A silicone door gasket runs round the 600 x 900 mouth of a drying oven. We need the strip that holds its tail down along each upright side, and that comes off when the gasket is changed.

From the middle of the mouth, x outward, z up, with depths from the front frame's face:

- Gasket, of 55 Shore A: hollow bulb from x = 306 to 320, then a flat tail to x = 344. The tail is 2.5 thick and should be squeezed to 2.0. The gasket's outer corners are at z = ±494.
- Standoffs, 7.1 mm across and tapped M4, end 2.0 in front of the frame at x = 333, z = 0, ±225 and ±450. Screw heads are 2.2 high.
- The retaining strips above and below the mouth end at x = 321.5.
- The shut door's plate is 7 in front of the frame.

The frame is 304 stainless and heats from 20 to 200 °C in moist air. Quantity: 1200 a year.

The strip presses on the gasket's tail but must leave the bulb free to deform. At 22 wide it covers x = 322 to 344, 2 mm clear of the bulb and flush with the tail's outer edge.

It is 988 long, so it holds the tail into both corners, and the level strips meet it with a 0.5 mm gap.

The 31 holes are 4.5 mm, smaller than the 7.1 mm standoffs. The strip therefore seats on metal, and at the screws the tail is squeezed to 2.0 however hard they are tightened.

The holes lie 225 / 7 = 32.14 mm apart, from z = -482.1 to 482.1, so every seventh from the middle meets one of the brief's standoffs. With only the brief's five screws, 225 mm apart, the strip would miss that squeeze between them. Silicone of 55 Shore A has a modulus of about 3 MPa, so a flat tail pushes back with at least 3 x 0.5 / 2.5 x 22 = 13 N per mm of length, and with several times that where friction on the steel keeps so wide and thin a tail from spreading. The strip would bow out under that: within 35 mm of a screw, and at the corners, the tail would be back at 2.5.

Before the strip is made, each upright side of the frame must therefore get 26 more standoffs, between and beyond the five, and the gasket 26 more holes to match. The gasket's end holes lie across its mitred joints, so they are punched once the corners are glued. The tail must also get room to spread: its lower 1.5 mm must become four ribs along its length, each 1 wide, two on either side of the screws. I ask the designers of frame and gasket for these changes. Squeezed by a third, they push back with about 4 x 1 x 1.8 MPa = 7 N per mm. Between screws the strip then bows by only 7 x 32.14^4 / (384 x 193000 x 22 x 1.0^3 / 12) = 0.055 mm, and at its ends, 12 mm past the last screws, by no more than 7 x 12^4 / (8 x 193000 x 22 x 1.0^3 / 12) = 0.05 mm. On the brief's frame and gasket the strip still fits, by the five standoffs, but misses the squeeze between them.

I use 1.0 mm 304, laser-cut flat and passivated. In front of the frame, 2.0 + 1.0 + 2.2 makes 5.2, so the screw heads stay 1.8 mm off the shut door.

The frame's own material also suits the heat. Over the 964 mm between end holes, mild steel would grow 964 x 5e-6 x 180 K = 0.9 mm less than the frame, more than the 0.5 mm of play in the two holes, and it would rust.

The model, in OpenSCAD:

```openscad
// Long retainer. Origin at the middle of the mouth: x outward, y up (the brief's z),
// z forward from the standoffs' ends, 2.0 in front of the frame.

$fn = 96;

INOX = 1.0;
CLEAR_4 = 4.5;  // ISO 273, medium
ROOM_W = 600;
ROOM_H = 900;
GASKET_FROM = 6;
GASKET_W = 38;
RETAINER_W = 22;
RETAINER_SPAN = 2 * (GASKET_FROM + GASKET_W) - RETAINER_W;
RETAINER_PITCH = 225 / 7;  // keeps the strip from bowing off the tail, and meets the brief's five standoffs
RETAINER_HOLES = 31;

span = ROOM_W + RETAINER_SPAN;
length = ROOM_H + RETAINER_SPAN + RETAINER_W;
wide = RETAINER_W;
t = INOX;
d = CLEAR_4;
eps = 0.1;

// Holes in a row along y, one under each fastener.
module drill(pitch, n, d) {
    for (j = [0 : n - 1])
        translate([0, (j - (n - 1) / 2) * pitch, -eps])
            cylinder(d = d, h = t + 2 * eps);
}

translate([span / 2, 0, 0])
    difference() {
        translate([-wide / 2, -length / 2, 0])
            cube([wide, length, t]);
        drill(RETAINER_PITCH, RETAINER_HOLES, d);
    }
```
